A small transformer in a mains-fed motor drive has a ferrite core in two glued halves. This part binds them and covers the core where it faces circuits that a user may touch.

Sizes are from the centre of the closed core.
- Core: 25.4 mm long, 19.8 mm high, 6.35 mm thick. Each half weighs about 5 g.
- Its window is 19.0 x 13.4 mm. Coil and bobbin nearly fill this and hide the middle leg.
- The core counts as live, at up to 311 V.
- Touchable circuits lie behind it. Outside the coil, the nearest is a sleeved capacitor, 1.5 mm from the core's rear left edge. That is short of the 5.5 mm wanted in air, so the core's rear face and ends must be covered.
- In front are mains circuits only.
- Over the middle 17.2 mm of the length, a moulded cheek stands 3.4 mm behind the core's mid-plane. It overlaps the lowest 1 mm of the upper back.
- The board is 12.1 mm below the centre.
- One per drive, 20,000 a year.

Binding needs only a band round the core; the live ferrite at the rear decides the rest. I use adhesive polyester tape, which holds the halves and insulates in one operation.

The band covers the full 6.35 mm thickness and overhangs at the rear. The overhang is pressed down onto the rear face and covers the 3.2 mm rim round the window, on all four sides. The middle leg is already behind the coil. Nothing is folded over the front, where only mains circuits stand.

The tape is a single layer, 0.12 mm thick. Between the core's rear face and the cheek there is 3.4 - 3.175 = 0.225 mm, so one layer slips in, and two would not with the core centred.

This doesn't make up for missing distance. With the capacitor 1.5 mm from the core, the place is 5.5 - 1.5 = 4 mm short in air, and one layer of tape and the can's own sleeve are all the solid insulation there is. Even a passed test wouldn't make it safe: one nick in the tape leaves only the sleeve between the live core and a circuit that a user may touch.

So I ask the board's designer to move the capacitor 5 mm to the left before boards are made. There is room: the nearest part, a socket, stays over 1 mm from the can. The capacitor's axis is then 8.7 mm to the left of the core's rear left edge and 2.8 mm behind it. With the can's radius of 3.15 mm, that leaves sqrt(8.7² + 2.8²) - 3.15 = 6.0 mm, which meets the 5.5 mm without counting on the tape.

CAD program (CadQuery, mm):

```python
"""Core tape. It is wider than the core, and is folded over the rear face, toward the control circuit's pins and cans."""

import cadquery as cq

CORE_L, CORE_H, CORE_W, CORE_BACK = 25.4, 9.9, 6.35, 3.2
WINDOW_L, WINDOW_H = CORE_L - 2 * CORE_BACK, CORE_H - CORE_BACK
TAPE_T = 0.12

core = cq.Workplane("XY").box(CORE_L, CORE_W, 2 * CORE_H)
window = cq.Workplane("XZ").rect(WINDOW_L, 2 * WINDOW_H).extrude(CORE_W, both=True)

tape = (
    cq.Workplane("XZ", origin=(0, CORE_W / 2 + TAPE_T, 0))
    .rect(CORE_L + 2 * TAPE_T, 2 * (CORE_H + TAPE_T))
    .extrude(CORE_W + TAPE_T)
    .edges("|Y")
    .fillet(TAPE_T)
    .cut(core)
    .cut(window)
)

result = tape
```
